- Four of these carry the interior of a wall-mounted panelboard and set how far forward it stands; 48,000 a year.
- Datum: the inside face of the box's back. An M6 stud, pitch 1 mm, rises 18.5 mm from it.
- A rail's foot, 2 mm thick, rests on the part 6.5 mm above the datum. A 0.7 mm toothed washer and a 5.2 mm nut clamp it from the front.
- The foot's long edge is 11.5 mm from the stud's axis. With the foot in place, a fitter must still turn the part with a screwdriver from beside that edge.
- Load: the nut's clamping force, and a quarter of an interior estimated at 12 kg: 12 × 9.81 / 4 = 29 N, downward along the wall.
- Indoor air.

A threaded disc on the stud does both jobs: it is the seat for the rail's foot, and turning it moves that seat.

It is stamped from 4 mm DC01 and zinc plated. The die draws a 2 mm collar toward the box's back, so the M6 thread is 6 mm long, more than the 5.2 mm nut that pulls against it. The plate alone would give four turns. With the foot 6.5 mm above the back, the collar clears the back by 0.5 mm.

The disc is 32 mm across and so reaches 4.5 mm past the foot's edge. Its eight rim notches are 3.5 mm deep; their bottoms lie 12.5 mm from the axis, still 1 mm outside the foot, where a screwdriver can push them round. One notch is an eighth of a turn, or 0.125 mm of height.

The stud leaves 18.5 − 6.5 − 2 − 0.7 − 5.2 = 4.1 mm of forward adjustment before the stud's tip sinks into the nut.

The model, in FreeCAD:

```python
"""Levelling washer. Toothed, with a drawn collar tapped M6: a screwdriver turns it to bring the interior forward.
Z = 0 is the back of the 4 mm plate, 2.5 mm in front of the box's back when the rail's foot rests at 6.5 mm; +Z points forward."""

import FreeCAD as App
import Part
from FreeCAD import Vector

M6 = 6
LEVELLER_THICK = 4
LEVELLER_COLLAR = 2
LEVELLER_D = 32
LEVELLER_TEETH = 8
LEVELLER_NOTCH = 7

washer = Part.makeCylinder(LEVELLER_D / 2, LEVELLER_THICK)
notch = Part.makeCylinder(LEVELLER_NOTCH / 2, LEVELLER_THICK, Vector(LEVELLER_D / 2, 0, 0))
notches = [
    notch.rotated(Vector(0, 0, 0), Vector(0, 0, 1), i * 360 / LEVELLER_TEETH)
    for i in range(LEVELLER_TEETH)
]
washer = washer.cut(notches)

collar = Part.makeCylinder((M6 + LEVELLER_THICK) / 2, LEVELLER_COLLAR, Vector(0, 0, -LEVELLER_COLLAR))
bore = Part.makeCylinder(M6 / 2, LEVELLER_COLLAR + LEVELLER_THICK, Vector(0, 0, -LEVELLER_COLLAR))

result = washer.fuse(collar).cut(bore).removeSplitter()
Part.show(result)
```
